Design the fixed core of a drone's outrunner motor, 800 a year. Origin on the rotor's axis, z up.

It stands on a pod roof at z = 28 with a 40 mm bore, held by M6 screws from below on a 28 mm radius at 45°, 135° and so on. Three 5.5 mm phase wires rise through the roof at 41.5 mm radius, at 0 and ±17°. The roof is 6 mm thick and 100 mm across. Flush with it, a neck 68 mm wide runs off toward -x. A rubber bumper wraps the other side from x = 8 on, up to z = 27.5; its top reaches 72 mm from the axis in front and 57 mm at the sides.

The stator, 122 mm across with a 76 mm bore, is bonded on from z = 36 to 76; its coils hang down to z = 32. Two 6003 bearings (35 x 10 mm) sit at z = 24 to 34 and 60 to 70, with a wave spring, 1.5 mm high, under the upper one. Rotor thrust pulls the lower one upward with up to 590 N. Peak torque is 31 N m.

The bell turns round all this from z = 35, and its ceiling is at z = 78. Cooling air must reach the coils, and water must run out.

Everything here must run true to one axis, so the part is turned from 6061-T6, and only holes and slots are milled. A pilot enters the pod's bore and holds the lower bearing in a tight seat. A shoulder above that bearing takes the thrust. The upper seat is 0.04 mm wider, so its bearing can slide on the spring.

An 82 mm shoulder carries the stator at z = 36. The bond is 34 mm long and sees only 0.1 MPa at 31 N m. The flange is 3 mm thick, which leaves 1 mm under the coils. Six 9 mm holes in it let air up to them, and three smaller ones pass the phase wires. The air holes lie at ±105°, ±120° and ±135°, between bumper and neck, where all are open from below, 380 mm² in all. Of an even ring of twelve only four would be open, 250 mm². The bumper would cover six others, all but a sliver, 0.5 mm under the flange, and the neck would shut the two at ±165°, which would only hold water. The main way in for air is the 4 mm gap between flange and bell, π x 126 x 4 = 1580 mm².

A ring-shaped recess between bearing tube and stator wall saves mass but would collect water. Two 12 mm holes drain it into slots under the flange that lead outside. The M6 threads are blind and end below the recess.

CAD program (CadQuery, mm):

```python
"""Stator carrier. The lower bearing is pressed in (N7) and takes the thrust on its shoulder; the upper one floats (H7) on a wave spring that preloads both."""

import math
import cadquery as cq

PITCH = {3: 0.5, 4: 0.7, 5: 0.8, 6: 1, 8: 1.25, 12: 1.75, 16: 1, 24: 1.5}  # M16 and M24 are the fine threads of panel parts
TAP_DRILL = {3: 2.5, 4: 3.3, 5: 4.2, 6: 5, 8: 6.8}
LEAD = 0.5  # lead-in of bores and shafts
POD_R = 50
POD_TOP = 28
PILOT_D, CARRIER_SCREW_R = 40, 28
PHASE_R = 41.5
PHASE_ANGLES = (-17, 0, 17)
PHASE_WAY_D = 6.5
BEARING_D = 35
BEARING_W = 10
BEARING_Z = (24, 60)
BEARING_SPRING = (34.4, 30.4, 1.5)  # outside, inside, working height
CARRIER_FLANGE_D, CARRIER_FLANGE_T, CARRIER_SHOULDER_D, CARRIER_BORE = 126, 3, 82, 30
CARRIER_RECESS, AIR_HOLE_R, AIR_HOLE_D = (21.5, 34.5, 46), 55.5, 9  # recess: radii and floor
AIR_HOLE_ANGLES = (-135, -120, -105, 105, 120, 135)  # between bumper and neck, which would cover the others
CARRIER_DRAIN_D, DRAIN_W, DRAIN_DEPTH, DRAIN_END = 12, 6, 2, POD_R + 4  # the recess drains over the pod's roof to the outside
STATOR_BORE = 76
STATOR_Z = 36


def polar(radius, angle):
    return radius * math.cos(math.radians(angle)), radius * math.sin(math.radians(angle))


def turned(profile):
    """A solid of revolution about Z from (radius, z) corners."""
    return cq.Workplane("XZ").polyline(profile).close().revolve(360, (0, 0), (0, 1))


def tapped(size, depth):
    """A blind tapped hole, upwards: the thread, the core three pitches further, and the drill's point."""
    core, end = TAP_DRILL[size] / 2, depth + 3 * PITCH[size]
    return turned([(0, 0), (size / 2, 0), (size / 2, depth), (core, depth), (core, end), (0, end + core * math.tan(math.radians(20)))])


CARRIER_SCREWS = [polar(CARRIER_SCREW_R, 45 + 90 * k) for k in range(4)]
PHASES = [polar(PHASE_R, a) for a in PHASE_ANGLES]
CARRIER_TOP = BEARING_Z[1] + BEARING_W
CARRIER_THREAD = 12
CARRIER_DRAINS = [(0, -CARRIER_SCREW_R), (0, CARRIER_SCREW_R)]
BEARING_SPRING_Z = BEARING_Z[1] - BEARING_SPRING[2]

low, tight, free, pilot, stator, flange = BEARING_Z[0], BEARING_D / 2 - 0.01, BEARING_D / 2 + 0.01, PILOT_D / 2 - 0.02, STATOR_BORE / 2 - 0.03, POD_TOP + CARRIER_FLANGE_T
carrier = turned([(tight + LEAD, low), (pilot - LEAD, low), (pilot, low + LEAD), (pilot, POD_TOP), (CARRIER_FLANGE_D / 2, POD_TOP), (CARRIER_FLANGE_D / 2, flange), (CARRIER_SHOULDER_D / 2, flange),
                  (CARRIER_SHOULDER_D / 2, STATOR_Z), (stator, STATOR_Z), (stator, CARRIER_TOP - LEAD), (stator - LEAD, CARRIER_TOP), (free + LEAD, CARRIER_TOP), (free, CARRIER_TOP - LEAD),
                  (free, BEARING_SPRING_Z), (CARRIER_BORE / 2, BEARING_SPRING_Z), (CARRIER_BORE / 2, low + BEARING_W), (tight, low + BEARING_W), (tight, low + LEAD)])
carrier = carrier.cut(
    cq.Workplane("XY", origin=(0, 0, CARRIER_RECESS[2])).circle(CARRIER_RECESS[1]).circle(CARRIER_RECESS[0]).extrude(CARRIER_TOP)
)
carrier = carrier.cut(cq.Workplane("XY").pushPoints(CARRIER_DRAINS).circle(CARRIER_DRAIN_D / 2).extrude(CARRIER_TOP))
drain_middle = (CARRIER_SCREW_R + DRAIN_END) / 2
carrier = carrier.cut(
    cq.Workplane("XY", origin=(0, 0, POD_TOP))
    .pushPoints([(0, drain_middle), (0, -drain_middle)])
    .slot2D(DRAIN_END - CARRIER_SCREW_R + DRAIN_W, DRAIN_W, 90)
    .extrude(DRAIN_DEPTH)
)
carrier = carrier.cut(cq.Workplane("XY").pushPoints(PHASES).circle(PHASE_WAY_D / 2).extrude(CARRIER_TOP))
carrier = carrier.cut(
    cq.Workplane("XY").pushPoints([polar(AIR_HOLE_R, a) for a in AIR_HOLE_ANGLES]).circle(AIR_HOLE_D / 2).extrude(CARRIER_TOP)
)
for x, y in CARRIER_SCREWS:
    carrier = carrier.cut(tapped(6, CARRIER_THREAD).translate((x, y, POD_TOP)))

result = carrier
```
